- Job: hangs from a robot's forearm, stays level, and carries the drive that turns the gripper.
- Datum: pivot axis and the arm's mid-plane. Right and left are as seen from the front, facing the arm.
- Pivot: the forearm's end is 92 mm round, and 80 mm wide over its two side bosses. A 40 mm pin enters from the right, with a 68 mm head on four M5 (54 mm circle); a 40 mm sleeve carries its left end. The head seats at 82 mm, and the sleeve ends at 85 mm.
- Tool axis: upright, 135 mm ahead. Reducer from below on a face 41 mm down: case 133 mm, spigot 108 × 10 mm, twelve M5 on 121 mm. Motor on top, 12 mm down: 84 mm square, pilot 70 mm, four M5 on 90 mm.
- Levelling rod: its 25 mm pin is 150 mm ahead and 210 mm up. The rod runs 133 mm to the right; the pin's seat starts 24 mm inside that.
- Cable bracket: on the left, on a face 86 mm out, with two M6 side by side, 30 mm apart; their middle is 105 mm ahead and 24 mm up.
- Zero pin: 6 mm, from below, sets the gripper's turn to zero. It stands 80 mm from the tool axis, at 45° to the rear and right.
- Load: 883 N down the tool axis, which puts up to 1.1 kN in the rod.
- Greased gears, dusty air; 200 a year.

This part hangs at the end of the arm, so it is A356 aluminium. One sand casting on one core joins fork, motor cup and rod lug.

The fork is 84 mm wide inside, 2 mm clear of the forearm on each side. Its cheeks are 40 mm thick, and both are bored 40 mm in one pass from the right, so the pin runs true. The left cheek is opened up over its outer 20 mm, which shortens that bore.

Ahead of the fork a cup 168 mm across surrounds the motor's foot. Its wall is 12 mm thick, and up to 22 mm on the right, where it carries the rod's lug. The reducer's seat is machined from below, and the motor's pilot is bored from the same side to keep the gears in line.

The rod's pin is high and to the right, so only the right wall of the cup goes up. Its rim sweeps into a 20 mm web that widens downwards from the 64 mm pin boss. The left side stays low, which saves weight.

CAD program (CadQuery, mm):

```python
"""Wrist. The origin is on the pivot axis, in the arm's mid-plane: X ahead, Y to the right as seen from the front, Z up. J4 is the tool axis."""

import math
import cadquery as cq

J4_AHEAD = 135
FRONT_CORNER = (150, 210)  # the levelling rod's pin, ahead of and above the pivot
ROD_Y = 133
DRAFT = 1.5
STOCK = 3  # on machined faces of castings
CORED = 8  # a cored hole is this much under its bore
BLEND = 4  # where a boss meets a casting
LEAD_IN = 0.8
PAST_REAMER = 4  # a blind dowel hole is drilled this much deeper
MILL_R = 10  # corner of milled flats
PITCH = {5: 0.8, 6: 1}
TAP_DRILL = {5: 4.2, 6: 5}
CENTRE = [(0, 0)]
SLOPE = math.tan(math.radians(DRAFT))


def polar(r, angle):
    return r * math.cos(math.radians(angle)), r * math.sin(math.radians(angle))


def circle_of(count, d, start=0):
    return [polar(d / 2, start + 360 * k / count) for k in range(count)]


def mirrored(points):
    """A pattern as the face opposite has it."""
    return [(x, -y) for x, y in points]


def top(x, y, z):
    """A face that looks up. Like the three that follow, its z points out of the metal."""
    return cq.Plane((x, y, z), (1, 0, 0), (0, 0, 1))


def under(x, y, z):
    return cq.Plane((x, y, z), (1, 0, 0), (0, 0, -1))


def right(x, y, z):
    return cq.Plane((x, y, z), (1, 0, 0), (0, 1, 0))


def left(x, y, z):
    return cq.Plane((x, y, z), (1, 0, 0), (0, -1, 0))


def sink(on, points, d, depth, above=0):
    return cq.Workplane(on).workplane(offset=above).pushPoints(points).circle(d / 2).extrude(-(depth + above))


def faced(on, d, high=2 * STOCK):
    """A round face, cut down from `high` above it."""
    return sink(on, CENTRE, d, 0, high)


def flat(on, w, h, high=2 * STOCK, r=MILL_R):
    """A milled flat, step or slot, cut down from `high` above it."""
    return cq.Workplane(on).rect(w - 2 * r, h - 2 * r).offset2D(r).extrude(high)


def lead_in(on, d):
    """The chamfer at the mouth of a bore."""
    return cq.Solid.makeCone(d / 2 + LEAD_IN, d / 2 - 1, LEAD_IN + 1, on.origin, on.zDir * -1)


def tapped(on, points, m, depth, fine=0):
    """A metric thread; a blind one is drilled three pitches deeper."""
    pitch = fine or PITCH[m]
    core = m - fine if fine else TAP_DRILL[m]
    return sink(on, points, m, depth).union(sink(on, points, core, depth + 3 * pitch))


def drafted(sketch, up, down=0):
    """A sketch on a parting plane, drawn out to each side with draft."""
    outline = sketch.val()
    solid = cq.Workplane()
    for amount in (up, -down):
        if amount:
            end = outline.offset2D(-abs(amount) * SLOPE, "intersection")[0]
            end = end.translate(sketch.plane.zDir * amount)
            solid = solid.union(cq.Solid.makeLoft([outline, end], True))
    return solid


def pad(on, x0, x1, y0, y1, up, down=0, r=6):
    outline = (
        cq.Workplane(on)
        .center((x0 + x1) / 2, (y0 + y1) / 2)
        .rect(x1 - x0 - 2 * r, y1 - y0 - 2 * r)
        .offset2D(r)
    )
    return drafted(outline, up, down)


def stub(on, d, up, down=0):
    """A round boss or core along the pull."""
    waist = [(d / 2, 0)] if up and down else []
    half = [(0, -down), (d / 2 - down * SLOPE, -down), *waist, (d / 2 - up * SLOPE, up), (0, up)]
    section = cq.Plane(on.origin, on.xDir, on.xDir.cross(on.zDir))
    return cq.Workplane(section).polyline(half).close().revolve(360, (0, 0, 0), (0, 1, 0))


# AC servo motor, 80 frame
SERVO_SIDE, SERVO_PILOT, SERVO_M = 84, 70, 5
SERVO_HOLES = circle_of(4, 90, 45)
# cycloidal reducer 133
GEAR_D, GEAR_SPIGOT, GEAR_SUNK, GEAR_M = 133, 108, 10, 5
GEAR_HOLES = circle_of(12, 121, 15)

BRACKET_HOLES = [(0, -15), (0, 15)]
EYE_D = 64
PIN_D = 25
BOSS_NEAR, BOSS_FAR, BOSS_SUNK = 24, 78, 16  # a pivot boss's faces from the rod's middle; depth of its counterbore

TIP_HALF = 40
CUP_R, CUP_WALL, CUP_UNDER = 84, 12, -35
CUP_RIM, CUP_SLANT = 82, 24  # height of the rim over J4, and its slope up to the lug
RIM_BLEND, RIM_CREST = 34, 136  # radius and top of the rim's sweep into the lug
J4_MOTOR_FACE, J4_CASE_FACE = top(J4_AHEAD, 0, -12), under(J4_AHEAD, 0, -41)
FORK_IN, FORK_OUT, FORK_D = TIP_HALF + 2, 82, 84
LUG_IN, LUG_OUT = 62, 82
WRIST_PIN_D, FORK_RELIEF = 40, 20  # both cheeks are bored in one pass; the left one is relieved beyond the boring head's reach
WRIST_PAD = left(105, -CUP_R - 2, 24)
J4_ZERO_AT = [polar(80, 135)]


def cup_plan(r, x0, z):
    """The wrist from above: round about J4, with straight cheeks back to x0."""
    return (
        cq.Workplane("XY", origin=(0, 0, z))
        .moveTo(x0, -r)
        .lineTo(J4_AHEAD, -r)
        .threePointArc((J4_AHEAD + r, 0), (J4_AHEAD, r))
        .lineTo(x0, r)
        .close()
    )


def wrist_body():
    """The casting with its inside filled in."""
    parting = left(0, 0, 0)
    fx, fz = FRONT_CORNER
    body = cup_plan(CUP_R, -FORK_D, CUP_UNDER - 1).extrude(190)
    body = body.faces("<Z").edges("not <X").fillet(9)

    low, knee, high = [(y, CUP_RIM + y * math.tan(math.radians(CUP_SLANT))) for y in (-CUP_R - 1, LUG_IN + 1, CUP_R + 1)]
    rim = (
        cq.Workplane("YZ", origin=(-2 * J4_AHEAD, 0, 0))
        .polyline([low, knee, (knee[0], RIM_CREST), (knee[0] + 8, RIM_CREST), high, (high[0], fz), (low[0], fz)])
        .close()
        .extrude(4 * J4_AHEAD)
        .edges(cq.selectors.NearestToPointSelector((0, *knee)))
        .fillet(RIM_BLEND)
    )
    body = body.cut(rim)

    side = (
        cq.Workplane(parting)
        .polyline([(0, CUP_UNDER), (260, CUP_UNDER), (260, 160), (110, 160), (70, 62), (0, 30)])
        .close()
    )
    body = body.intersect(drafted(side, 110, 110))
    body = body.union(stub(parting, FORK_D + 2, FORK_OUT + STOCK + 0.5, FORK_OUT + STOCK + 0.5))

    lug = (  # y runs down here
        cq.Workplane(right(0, LUG_IN, 0))
        .polyline([(-8, -20), (40, 10), (fx + 2, 10), (fx + 26, -90), (fx + 26, -fz), (fx - 20, -fz - 14)])
        .close()
    )
    web = drafted(lug, LUG_OUT - LUG_IN).faces(">Y").edges().fillet(6)
    body = body.union(web)
    body = body.union(stub(right(fx, ROD_Y - BOSS_FAR - STOCK, fz), EYE_D + 1, BOSS_FAR - BOSS_NEAR + 2 * STOCK))
    # where the lug runs into the rod's boss
    body = body.edges(
        cq.selectors.BoxSelector((fx - 40, LUG_IN - 2, fz - 35), (fx + 40, LUG_OUT + 2, fz - 2))
    ).fillet(BLEND)

    x = WRIST_PAD.origin.x
    body = body.union(pad(parting, x - 27, x + 27, 4, 42, CUP_R + 2 + STOCK))
    seat = cq.Workplane(J4_CASE_FACE).circle(GEAR_D / 2 + 2).extrude(-14)
    return body.union(seat)


def wrist_cup():
    """The core that keeps the cup free, and forms the lug's inner side."""
    cup = cup_plan(CUP_R - CUP_WALL, 50, J4_MOTOR_FACE.origin.z + STOCK).extrude(190)
    cup = cup.faces("<Z").edges().fillet(6)
    return cup.intersect(pad(left(0, 0, 0), 56, 240, -20, 150, 100, LUG_IN))


wrist = (
    wrist_body()
    .cut(wrist_cup())
    .cut(pad(left(0, 0, 0), -70, 64, -70, 100, FORK_IN - STOCK, FORK_IN - STOCK))
)

# the reducer's seat, and the motor's pilot, bored from the same side so that the two lie in line
wrist = (
    wrist.cut(sink(J4_CASE_FACE, CENTRE, GEAR_SPIGOT - CORED, GEAR_SUNK + 2))
    .cut(sink(J4_CASE_FACE, CENTRE, GEAR_SPIGOT, GEAR_SUNK + 1))
    .cut(lead_in(J4_CASE_FACE, GEAR_SPIGOT))
    .cut(tapped(J4_CASE_FACE, GEAR_HOLES, GEAR_M, 12))
    .cut(sink(under(J4_AHEAD, 0, J4_MOTOR_FACE.origin.z - 18), CENTRE, SERVO_PILOT, 19))
)

# the fork's slot
wrist = wrist.cut(flat(under(-7, 0, FORK_D / 2 + 2), 122, 2 * FORK_IN, FORK_D + 4))

# J4's zero dowel
zero, zero_at = under(J4_AHEAD, 0, CUP_UNDER + STOCK), mirrored(J4_ZERO_AT)
wrist = (
    wrist.cut(sink(zero, zero_at, 12, 0, STOCK))
    .cut(sink(zero, zero_at, 6, 10))
    .cut(sink(zero, zero_at, 6 - 0.2, 10 + PAST_REAMER))
)

# the motor's face
wrist = (
    wrist.cut(flat(J4_MOTOR_FACE, SERVO_SIDE + 3, SERVO_SIDE + 3, r=8))
    .cut(lead_in(J4_MOTOR_FACE, SERVO_PILOT))
    .cut(tapped(J4_MOTOR_FACE, SERVO_HOLES, SERVO_M, 2 * SERVO_M))
)

# the pivot pin's bore
pin_face = right(0, FORK_OUT, 0)
wrist = (
    wrist.cut(faced(pin_face, 78))
    .cut(sink(pin_face, CENTRE, WRIST_PIN_D, 2 * FORK_OUT - FORK_RELIEF + 1))
    .cut(lead_in(pin_face, WRIST_PIN_D))
    .cut(tapped(pin_face, circle_of(4, 54, 45), 5, 12))
    .cut(faced(left(0, -FORK_OUT, 0), 78))
    .cut(faced(left(0, FORK_RELIEF - FORK_OUT, 0), WRIST_PIN_D + 2, FORK_RELIEF))
)

# the bracket's pad
wrist = (
    wrist.cut(flat(WRIST_PAD, 72, 68))
    .cut(tapped(WRIST_PAD, [(y, x) for x, y in BRACKET_HOLES], 6, 10))
)

# the rod pin's seat, cut from the side away from the rod
near = right(FRONT_CORNER[0], ROD_Y - BOSS_NEAR, FRONT_CORNER[1])
far = left(FRONT_CORNER[0], ROD_Y - BOSS_FAR, FRONT_CORNER[1])
wrist = (
    wrist.cut(faced(near, EYE_D + 10))
    .cut(faced(far, EYE_D + 10))
    .cut(sink(far, CENTRE, 40, BOSS_SUNK))
    .cut(sink(far, CENTRE, PIN_D, BOSS_FAR - BOSS_NEAR + STOCK))
)

# J4's grease ports, M10 x 1
for port in (right(J4_AHEAD, CUP_R - 2, -22), left(J4_AHEAD, 2 - CUP_R, -22)):
    wrist = (
        wrist.cut(sink(port, CENTRE, 16, 0, STOCK))
        .cut(sink(port, CENTRE, 6, CUP_R - SERVO_PILOT / 2 + 4))
        .cut(tapped(port, CENTRE, 10, 10, fine=1))
    )

result = wrist
```
